Behind the perforated rear cover of an indoor robot, something must keep carpet fluff off the electronics and hide them from view, while a 60 mm fan moves air through it. The holes cover a field 314 mm wide, from 56 to 104 mm above the floor, in a wall that curves forward by about 25 mm at 166 mm from its middle; a rib at 113 mm and screw lugs at 44 mm limit the height. It is stuck to the wall's inner face, and 2,400 are used a year.

Air has to pass over the whole field, so this is a plain mat of 2 mm felt with no frame. Felt this thin is limp, and the wall's tightest bend here, of about 130 mm radius, strains it by less than 1%. The mat is therefore cut flat, about 338 mm long, and pressed on to the curved wall; it needs no forming tool. The model shows it as fitted, to the wall's inner shape less 0.15 mm for the adhesive.

It is 332 mm wide and reaches from 50 to 108 mm above the floor. That overlaps the holes by about 9 mm at the ends, 6 mm below and 4 mm above, which gives the adhesive a border outside the air's way. It also stays 5 mm under the rib and clear of the lugs.

The model, in build123d:

```python
"""Vent filter."""

from functools import cache
from math import hypot
from build123d import *

WALL = 3  # mouldings
BOND = 0.15
BASE_ROWS = (
    (30, 233, 237, 236, 0, 0.65, 0.83, 0),
    (75, 241, 246, 242, 0, 0.65, 0.83, 0),
    (120, 246, 251, 248, 0, 0.655, 0.83, 0),
    (165, 249, 253, 251, 0, 0.66, 0.83, 0),
    (210, 251, 255, 255, 0, 0.665, 0.83, 0),
)
FILTER_T = 2


def level(z, half, front, back, widest, full_front, full_back, fall):
    """One section: four fair quarters. A fullness of 0.55 is an ellipse, 1 nearly a square."""
    edges = []
    for side, end, full, way in ((1, front, full_front, 1), (-1, front, full_front, -1), (-1, -back, full_back, 1), (1, -back, full_back, -1)):
        poles = ((half, widest), (half, widest + full * (end - widest)), (full * half, end), (0, end))
        edges.append(Edge.make_bezier(*[(side * x, y, z - fall * y) for x, y in poles[::way]]))
    return Wire(edges)


@cache
def skin(rows, inset=0.0):
    """The solid through the rows, or the one that lies inset inside it."""
    sizes = []
    for k, (z, half, front, back, widest, full_front, full_back, fall) in enumerate(rows):
        a, b = rows[max(k - 1, 0)], rows[min(k + 1, len(rows) - 1)]
        leans = [(a[i] - b[i]) / (b[0] - a[0] + way * (b[7] * b[i] - a[7] * a[i])) for i, way in ((1, 0), (2, -1), (3, 1))]
        if k == len(rows) - 1 and fall:
            drop, steps = inset, [inset / 8] * 3
        else:
            drop = inset * leans[0] / hypot(1, leans[0]) if 0 < k < len(rows) - 1 else (inset if k == 0 else -inset) / 2
            steps = [inset * hypot(1, lean) - drop * lean for lean in leans]
        eased = [full + (full - 0.55) * steps[0] / half for full in (full_front, full_back)]
        sizes.append((z - drop, half - steps[0], front - steps[1], back - steps[2], widest, *eased, fall))
    between = lambda t: [a + t * (b - a) + t * (t - 1) * (a - 2 * b + c) / 2 for a, b, c in zip(*sizes[:3])]
    return Solid.make_loft([level(*row) for row in (sizes[0], between(0.3), between(0.65), sizes[1], between(1.5), *sizes[2:])] if len(rows) > 5 else [level(*row) for row in sizes])


def base(inset=0.0):
    return skin(BASE_ROWS, inset)


def block(x, y, z):
    return Solid.make_box(x[1] - x[0], y[1] - y[0], z[1] - z[0], Plane((x[0], y[0], z[0])))


with BuildPart() as mat:
    add(base(WALL + BOND) & block((-166, 166), (-280, -150), (50, 108)))
    add(base(WALL + BOND + FILTER_T), mode=Mode.SUBTRACT)

result = mat.part
```
